This link joins shoulder and elbow of a six-axis welding robot; 300 a year. Datum: shoulder axis and shoulder reducer's output face. That output has a 133 mm pilot and twelve M10 threads on 104 mm. The elbow output lies 605 mm above in the same plane: 94 mm pilot, twelve M8 threads on 72 mm. Steel rings 5 mm thick, 124 and 92 mm across, lie under the heads of the output screws. The joint barrels, 104 and 81 mm in radius, end 8 mm inboard of this plane; the reducers' fixed cases, 151 and 111 mm across, stand 2 mm out of them.

Shoulder torque peaks at 1,500 N m. The links beyond weigh 53 kg with payload and hang 110 mm inboard of the plane.

On the inboard side, 45 mm forward and 112 mm up, sits a stop post with a foot 32 x 50 mm; it bends at 440 N m. Two polyurethane buffers with M6 studs, 508 mm up, stop the elbow's lug at either end of its travel with 26 kN. A 34 mm cable sleeve follows the outboard side. Keep the link light: the shoulder lifts it.

The load hangs to one side, so the arm is twisted as well as bent, by about 53 × 9.81 × 0.153 = 80 N m. A closed hollow section suits both. It is sand-cast in A356, with 8 mm walls round a core.

The section is 82 mm thick and narrows to about 106 mm fore and aft. Even if the full 1,500 N m reached that place, the stress would be about 20 MPa. The elbow's stop sends more through it, 26 kN × 0.097 m = 2,520 N m, but that too makes only about 35 MPa, so stiffness and castable walls govern.

At each joint the wall grows to 18 mm under the output screws. Their heads bear on the steel rings, as they would sink into bare A356. Windows of 140 and 106 mm on the outboard side let the screws in and carry the core. The bosses stand 4 mm past the output plane, which leaves 4 mm to the barrels and 2 mm to the reducers' cases.

The post's socket runs from wall to wall, so its moment enters both skins. The buffers sit on a solid wedge whose flanks lean 18°, so that the lug meets their faces squarely. Pads outside take the sleeve's clamps.

The part in CadQuery (millimetres):

```python
"""Lower arm. The origin lies on the shoulder axis (J2), 110 mm inboard of the output face; +x is inboard, -y forward, z up toward the elbow (J3)."""

import math
import cadquery as cq

ARM_LENGTH = 605  # J2 to J3
PITCH = {3: 0.5, 4: 0.7, 5: 0.8, 6: 1, 8: 1.25, 10: 1.5, 12: 1.75}  # ISO 261 coarse
CLEAR = {3: 3.4, 4: 4.5, 5: 5.5, 6: 6.6, 8: 9, 10: 11}  # ISO 273 medium
CORE = {3: 2.5, 4: 3.3, 5: 4.2, 6: 5, 8: 6.8, 10: 8.5, 12: 10.2}  # tap drills
SPOT = {3: 6.5, 4: 8, 5: 10, 6: 11, 8: 15, 10: 18}  # counterbores
LEAD = 0.5
DRAFT = 1.2
STOCK = 3  # on cast faces that are machined


class Holes:
    """kind: "tap", "clear", "plug" or "pin" (reamed to its floor); sink: depth of a counterbore."""

    def __init__(self, face, points, size, depth, kind, sink=0):
        self.face, self.points, self.size, self.depth, self.kind, self.sink = face, points, size, depth, kind, sink


class Seat:
    """A stepped bore: (diameter, depth of its floor), widest first."""

    def __init__(self, face, steps):
        self.face, self.steps = face, steps


def left(x, y=0, z=0):
    return cq.Plane((x, y, z), (0, -1, 0), (-1, 0, 0))


def right(x, y=0, z=0):
    return cq.Plane((x, y, z), (0, 1, 0), (1, 0, 0))


def back(y, x=0, z=0):
    return cq.Plane((x, y, z), (-1, 0, 0), (0, 1, 0))


def polar(r, degrees):
    return r * math.cos(math.radians(degrees)), r * math.sin(math.radians(degrees))


def ring(d, count, start=0):
    return tuple(polar(d / 2, start + 360 * k / count) for k in range(count))


def flipped(points):
    """The same points, seen from the other side."""
    return tuple((-u, v) for u, v in points)


def zero_mark(face):
    """At the home pose the two marks of a joint stand side by side, and a gauge's pins drop into both."""
    return Holes(face, ((0, 0),), 4, 6, "pin")


def pad(u0, u1, v0, v1, r):
    """A rounded rectangle, as the circles (u, v, radius) that its outline wraps anticlockwise."""
    return ((u1 - r, v0 + r, r), (u1 - r, v1 - r, r), (u0 + r, v1 - r, r), (u0 + r, v0 + r, r))


def wrap(circles, grow=0):
    """The outline that wraps circles (u, v, radius) anticlockwise, as arcs (start, middle, end) joined by tangents."""
    circles = [(u, v, r + grow) for u, v, r in circles]
    normals = [math.atan2(v2 - v1, u2 - u1) - math.acos((r1 - r2) / math.hypot(u2 - u1, v2 - v1)) for (u1, v1, r1), (u2, v2, r2) in zip(circles, circles[1:] + circles[:1])]
    arcs = []
    for k, (u, v, r) in enumerate(circles):
        first, sweep = normals[k - 1], (normals[k] - normals[k - 1]) % math.tau
        arcs.append([(u + r * math.cos(first + f * sweep), v + r * math.sin(first + f * sweep)) for f in (0, 0.5, 1)])
    return arcs


def outline(circles, face, grow=0):
    """A closed wire of that outline on a face."""
    arcs = wrap(circles, grow)
    wire = cq.Workplane(face).moveTo(*arcs[-1][2])
    for a, middle, b in arcs:
        wire = wire.lineTo(*a).threePointArc(middle, b)
    return wire.close()


RV_60N = dict(out=133, out_pcd=104, out_count=12, out_screw=10)
RV_25N = dict(out=94, out_pcd=72, out_count=12, out_screw=8)


def out_ring(r):
    return ring(r["out_pcd"], r["out_count"], 90)


STOP_FOOT = 32
STOP_FOOT_L = 50
STOP_WALL = 12
STOP_FLOOR = 10


def stop_socket(face, well, sunk):
    """The well in which a post bends, and the bore for its foot."""
    return Seat(face, ((well, sunk), (STOP_FOOT, sunk + STOP_FOOT_L)))


PLUG_D = 10
OUT_X = -110  # output faces of J2 and J3
ARM_IN, ARM_OUT, ARM_WALL = -112, -194, 8
ARM_MID = (ARM_IN + ARM_OUT) / 2
ARM_ENDS = dict(start=98, end=80)
ARM_ROWS = tuple((*row, ARM_OUT, ARM_IN, 6, ARM_MID) for row in ((-98, -98, 98), (15, -95, 102), (100, -34, 117), (200, -4, 123), (310, 0, 114), (410, -6, 100), (490, -30, 88), (590, -78, 80), (685, -80, 80)))
ARM_BOSS_X = OUT_X + 4
ARM_SEAT_X = -128
ARM_CAP_X = -197
ARM_HUBS = ((0, RV_60N, 84, 140), (ARM_LENGTH, RV_25N, 67, 106))  # height, reducer, radius of the bosses, window
ARM_OUT_SEATS = tuple(Seat(right(ARM_BOSS_X, 0, z), ((r["out"], ARM_BOSS_X - OUT_X),)) for z, r, _, _ in ARM_HUBS)
ARM_OUT_HOLES = tuple(Holes(left(ARM_SEAT_X, 0, z), out_ring(r), r["out_screw"], OUT_X - ARM_SEAT_X, "clear") for z, r, _, _ in ARM_HUBS)
ARM_CAP_THREADS = tuple(Holes(left(ARM_CAP_X, 0, z), ring(boss + window / 2, 4, 45), 4, 9, "tap") for z, _, boss, window in ARM_HUBS)
PLUG_BOSS_R, PLUG_WELL_R, PLUG_WELL_X = 14, 16, OUT_X - 6  # each hub's grease plug; the cast well behind it
ARM_PLUGS = tuple(Holes(left(ARM_SEAT_X - STOCK, 0, z), ((0, 0),), PLUG_D, PLUG_WELL_X - ARM_SEAT_X + STOCK, "plug") for z, *_ in ARM_HUBS)
CLAMP_AT = ((40, 160), (28, 435))
CLAMP_SPAN = 54
CLAMP_W = 26
CLAMP_THREADS = Holes(left(ARM_CAP_X), tuple((f + side * CLAMP_SPAN / 2, z) for f, z in CLAMP_AT for side in (-1, 1)), 5, 10, "tap")
J2_STOP_WELL, J2_STOP_SUNK = 44, 14  # the well round the neck's root
J2_STOP_AT = polar(121, 112)  # it bends at 440 N m, and takes 320 J in 42 degrees; its socket then sees 80 MPa
J2_STOP_SOCKET = stop_socket(right(OUT_X, *J2_STOP_AT), J2_STOP_WELL, J2_STOP_SUNK)
J2_STOP_WALL = OUT_X - J2_STOP_SUNK - STOP_FOOT_L - ARM_OUT + 1
J2_STOP_HOLE = Holes(left(ARM_OUT - 1, *J2_STOP_AT), ((0, 0),), 8, J2_STOP_WALL, "clear", J2_STOP_WALL - STOP_FLOOR)
ARM_MARKS = (zero_mark(back(95, ARM_MID, -24)), zero_mark(back(80, ARM_MID, ARM_LENGTH)))  # J2 and J3
GAUGE_THREAD = Holes(right(-114, -98, 64), ((0, 0),), 6, 9, "tap")  # takes the bracket of a dial gauge, when J2 is mastered
J3_STOP_X, J3_STOP_LOW, J3_STOP_TOP, J3_STOP_R = -81, 478, 520, 4
J3_STOP_ROOT, J3_STOP_BLEND = ARM_IN - 2 * ARM_WALL, 5
J3_STOP_Y, J3_STOP_Z, J3_STOP_W, J3_STOP_LEAN = -5.5, 508, 39, 18  # its middle and width at the buffers; its flanks' lean
J3_STOP = tuple((J3_STOP_Y + side * (J3_STOP_W / 2 + (J3_STOP_Z - z) * math.tan(math.radians(J3_STOP_LEAN)) - J3_STOP_R / math.cos(math.radians(J3_STOP_LEAN))), z, J3_STOP_R)
                for side in (1, -1) for z in (J3_STOP_LOW + J3_STOP_R, J3_STOP_TOP - J3_STOP_R)[::side])
BUFFER_X = -94


def flank(side):
    """The face of a buffer, on the stop's flank."""
    at = cq.Location((BUFFER_X, J3_STOP_Y + side * J3_STOP_W / 2, J3_STOP_Z))
    lean = cq.Location((0, 0, 0), (1, 0, 0), side * (J3_STOP_LEAN - 90))
    return cq.Plane(at * lean * cq.Location((0, 0, 0), (0, 1, 0), DRAFT))


J3_STOP_THREADS = tuple(Holes(flank(side), ((0, 0),), 6, 12, "tap") for side in (-1, 1))  # square to the flanks


def revolved(profile, face):
    """Revolves (radius, height) points about the z of a face."""
    plane = cq.Plane(face.origin, face.xDir, face.yDir * -1)
    return cq.Workplane(plane).polyline(profile).close().revolve(360, (0, 0, 0), (0, 1, 0))


def bore(seat):
    """A stepped bore with a lead-in at each mouth."""
    points, level = [(0, 0)], 0
    for d, depth in seat.steps:
        points += [(d / 2 + LEAD, -level), (d / 2, -level - LEAD), (d / 2, -depth)]
        level = depth
    return revolved(points + [(0, -level)], seat.face)


def pilot_depth(holes):
    """The drill goes three pitches past a blind thread."""
    return holes.depth + 3 * PITCH[holes.size]


def drill(part, *patterns):
    """Cuts patterns of holes. Threads are drawn at their major diameter."""
    for h in patterns:
        d = CLEAR[h.size] if h.kind == "clear" else h.size
        spots = cq.Workplane(h.face).pushPoints(h.points)
        part = part.cut(spots.circle(d / 2).extrude(-h.depth))
        if h.kind == "tap":
            part = part.cut(spots.circle(CORE[h.size] / 2).extrude(-pilot_depth(h)))
        if h.sink:
            part = part.cut(spots.circle(SPOT[h.size] / 2).extrude(-h.sink))
    return part


def boss(face, r, length, at=((0, 0),), taper=DRAFT):
    """Drafted round bosses that end on a face with radius r, and reach so far back from it."""
    cone = cq.Solid.makeCone(r + length * math.tan(math.radians(taper)), r, length, cq.Vector(0, 0, -length))
    return cq.Workplane(face).pushPoints(at).eachpoint(lambda loc: cone.moved(loc), True)


def blend(part, r, x0, x1, z, reach):
    """Rounds the corner where a boss meets the rest: the edges that lie between x0 and x1, within reach of height z."""
    return part.edges(cq.selectors.BoxSelector((x0, -reach, z - reach), (x1, reach, z + reach), boundingbox=True)).fillet(r)


def face_off(face, circles, height=12):
    """All that stands above a face, within an outline or a radius."""
    area = outline(circles, face) if isinstance(circles, tuple) else cq.Workplane(face).circle(circles)
    return area.extrude(height)


def cross_section(x, y0, y1, z0, z1, n, mid, slope):
    """The outline across X at x: y0 to y1 wide at height mid, z0 to z1 high. n: 2 an ellipse, 3 full, 6 nearly square. Both halves lean in from mid by slope, the draft."""
    y, half, edges = (y0 + y1) / 2, (y1 - y0) / 2, []
    for high in (z1 - mid, z0 - mid):
        lean = min(slope * abs(high), 0.6 * half)
        turns = [k * math.pi / 400 for k in range(401)]
        rise = [abs(math.sin(t)) ** (2 / n) if 0 < k < 400 else 0 for k, t in enumerate(turns)]
        fine = [cq.Vector(x, y + (half - lean * r) * math.copysign(abs(math.cos(t)) ** (2 / n), math.cos(t)), mid + high * r) for t, r in zip(turns, rise)]
        run = [0]
        for a, b in zip(fine, fine[1:]):
            run.append(run[-1] + (b - a).Length)
        points = [fine[0]]
        for k in range(1, 12):
            s = run[-1] * k / 12
            i = sum(length <= s for length in run) - 1
            points.append(fine[i] + (fine[i + 1] - fine[i]) * ((s - run[i]) / (run[i + 1] - run[i])))
        points.append(fine[-1])
        ways = [cq.Vector(0, -lean, way * high).normalized() * (run[-1] / 12) for way in (1, -1)]
        edges.append(cq.Edge.makeSpline(points, tangents=ways, parameters=list(range(13)), scale=False))
    return cq.Wire.assembleEdges(edges)


def rounded(s, depth):
    """Rows that close the end s over depth: a barrel about z, which narrows at its tip, for draft."""
    x, y0, y1, z0, z1, n, mid = s
    y, out = (y0 + y1) / 2, []
    for f in (0.12, 0.2, 0.3, 0.4, 0.5, 0.6, 0.7, 0.8, 0.87, 0.93, 0.97, 0.99, 1):
        fz = 1 - (1 - f) ** 4 * 1.3
        out.append((x + depth * (1 - math.sqrt(1 - f * f)), y + (y0 - y) * f, y + (y1 - y) * f, mid + (z0 - mid) * fz, mid + (z1 - mid) * fz, n, mid))
    return out


def even(rows):
    """Rows at even steps, on curves that pass through the given ones and never overshoot them: a loft through uneven sections bulges."""
    steps = [math.hypot(b[0] - a[0], max(abs(v - u) for u, v in zip(a[1:5], b[1:5]))) for a, b in zip(rows, rows[1:])]
    rates = [[(v - u) / h for u, v in zip(a, b)] for a, b, h in zip(rows, rows[1:], steps)]
    slopes = [rates[0], *([2 * p * q / (p + q) if p * q > 0 else 0 for p, q in zip(a, b)] for a, b in zip(rates, rates[1:])), rates[-1]]
    out, count = [], min(max(round(sum(steps) / 15), 20), 40)
    for i in range(count):
        s, k = i * sum(steps) / (count - 1), 0
        while k < len(steps) - 1 and s > steps[k]:
            s, k = s - steps[k], k + 1
        t, h = s / steps[k], steps[k]
        out.append([(1 + 2 * t) * (1 - t) ** 2 * a + t * (1 - t) ** 2 * h * p + t * t * (3 - 2 * t) * b + t * t * (t - 1) * h * q for a, b, p, q in zip(rows[k], rows[k + 1], slopes[k], slopes[k + 1])])
    return out


def laid(rows, wall, start, end):
    rows = list(rows)
    if wall:
        slope = lambda k, i: (rows[min(k + 1, len(rows) - 1)][i] - rows[max(k - 1, 0)][i]) / (rows[min(k + 1, len(rows) - 1)][0] - rows[max(k - 1, 0)][0])
        rows = [(r[0], *(r[i] + wall * math.hypot(1, slope(k, i)) * (1 if i % 2 else -1) for i in range(1, 5)), *r[5:]) for k, r in enumerate(rows)]
    for way, depth in ((1, start), (-1, end)):
        first, rest = (rows[0], rows[1:]) if way > 0 else (rows[-1], rows[-2::-1])
        first = (first[0] + way * wall, *first[1:])
        rows = (rounded(first, way * max(depth - wall, 1)) + rest)[::way]
    return even(rows)


UPRIGHT = cq.Plane((0, 0, 0), (0, 0, 1), (1, 0, 0))  # rows run up; across is forward; the mould opens along x
SLOPE = math.tan(math.radians(DRAFT))


def body(rows, wall=0.0, start=1, end=1, draft=1.5):
    """A smooth upright solid through rows (x, y0, y1, z0, z1, n, mid).
    start, end: the depth over which that end closes inside the first or last x; the next row lies further in.
    With wall: the room inside."""
    rows = laid(rows, wall, start, end)
    near = [(rows[max(k - 1, 0)], rows[min(k + 1, len(rows) - 1)]) for k in range(len(rows))]
    steep = [min(math.hypot(1, max(abs(b[1] - a[1]), abs(b[2] - a[2])) / (b[0] - a[0])), 4) for a, b in near]
    sections = [cross_section(*r, math.tan(math.radians(draft)) * s).moved(cq.Location(UPRIGHT)) for r, s in zip(rows, steep)]
    return cq.Workplane(obj=cq.Solid.makeLoft(sections))


def behind(face, depth):
    """A face that looks the other way, so deep in the metal."""
    return cq.Plane(face.origin - face.zDir * depth, face.xDir, face.zDir * -1)


CLAMP_PAD_H = 15  # from a pad's root in the wall to its face
CLAMP_PADS = tuple(pad(f - CLAMP_SPAN / 2 - 9, f + CLAMP_SPAN / 2 + 9, z - CLAMP_W / 2 - 1, z + CLAMP_W / 2 + 1, 8) for f, z in CLAMP_AT)


def arm_outside():
    arm = body(ARM_ROWS, **ARM_ENDS)
    for z, _, r, _ in ARM_HUBS:
        inner, outer = ARM_BOSS_X + STOCK, ARM_CAP_X - STOCK
        arm = arm.union(boss(right(inner, 0, z), r - 2, 22))
        arm = blend(arm, 3, inner - 22, inner - 1, z, r + 10)
        arm = arm.union(boss(left(outer, 0, z), r, 22))
        arm = blend(arm, 4, outer + 1, outer + 22, z, r + 10)
    for clamp in CLAMP_PADS:
        arm = arm.union(outline(clamp, left(ARM_CAP_X + CLAMP_PAD_H)).extrude(CLAMP_PAD_H + STOCK, taper=DRAFT))
    arm = arm.union(boss(right(OUT_X + STOCK, *J2_STOP_AT), J2_STOP_WELL / 2 + 4, 12))
    for z, *_ in ARM_HUBS:
        arm = arm.cut(boss(left(PLUG_WELL_X, 0, z), PLUG_WELL_R, 14, taper=5))
    stop = outline(J3_STOP, right(J3_STOP_ROOT), (BUFFER_X - J3_STOP_ROOT) * SLOPE).extrude(J3_STOP_X - J3_STOP_ROOT, taper=DRAFT)
    stop = stop.faces(">X").edges().fillet(3)
    return blend(arm.union(stop), J3_STOP_BLEND, J3_STOP_ROOT, BUFFER_X, (J3_STOP_LOW + J3_STOP_TOP) / 2, 36)


def arm_room():
    room = body(ARM_ROWS, ARM_WALL, **ARM_ENDS)
    for z, _, r, window in ARM_HUBS:
        room = room.cut(boss(left(ARM_SEAT_X - STOCK, 0, z), r - 14, 20, taper=35))  # under the ring of screws
        room = room.cut(boss(right(ARM_CAP_X + 16, 0, z), r - 1, 16))  # under the cap
        room = room.union(cq.Workplane(left(ARM_MID, 0, z)).circle(window / 2).extrude(75))
    room = room.cut(boss(right(ARM_CAP_X + 18), 7, 14, flipped(CLAMP_THREADS.points)))
    well, foot = J2_STOP_WELL / 2 + ARM_WALL - 1, STOP_FOOT / 2 + STOP_WALL - 2
    room = room.cut(revolved([(0, -4), (well, -4), (well, -J2_STOP_SUNK - 4), (foot, -J2_STOP_SUNK - 16), (foot, ARM_OUT - OUT_X + 2), (0, ARM_OUT - OUT_X + 2)], J2_STOP_SOCKET.face))  # the stop's socket runs from wall to wall
    for mark in ARM_MARKS:
        room = room.cut(boss(behind(mark.face, ARM_WALL + 5), 7, 9))
    return room.cut(boss(behind(GAUGE_THREAD.face, pilot_depth(GAUGE_THREAD) + 6), 8, 13))


arm = arm_outside().cut(arm_room())
for z, _, r, window in ARM_HUBS:
    arm = arm.cut(face_off(right(ARM_BOSS_X, 0, z), r + 1))
    arm = arm.cut(revolved([(PLUG_BOSS_R, 0), (window / 2 - 3, 0), (window / 2 - 3, STOCK + 1), (PLUG_BOSS_R, STOCK + 1)], left(ARM_SEAT_X, 0, z)))
    arm = arm.cut(face_off(left(ARM_CAP_X, 0, z), r + 2))
for clamp in CLAMP_PADS:
    arm = arm.cut(face_off(left(ARM_CAP_X), tuple((u, v, r + 2) for u, v, r in clamp)))
arm = arm.cut(face_off(J2_STOP_SOCKET.face, J2_STOP_WELL / 2 + 6))
for seat in (*ARM_OUT_SEATS, J2_STOP_SOCKET):
    arm = arm.cut(bore(seat))
arm = drill(arm, *ARM_OUT_HOLES, *ARM_CAP_THREADS, *ARM_PLUGS, CLAMP_THREADS, J2_STOP_HOLE, *J3_STOP_THREADS, *ARM_MARKS, GAUGE_THREAD)

result = arm
```
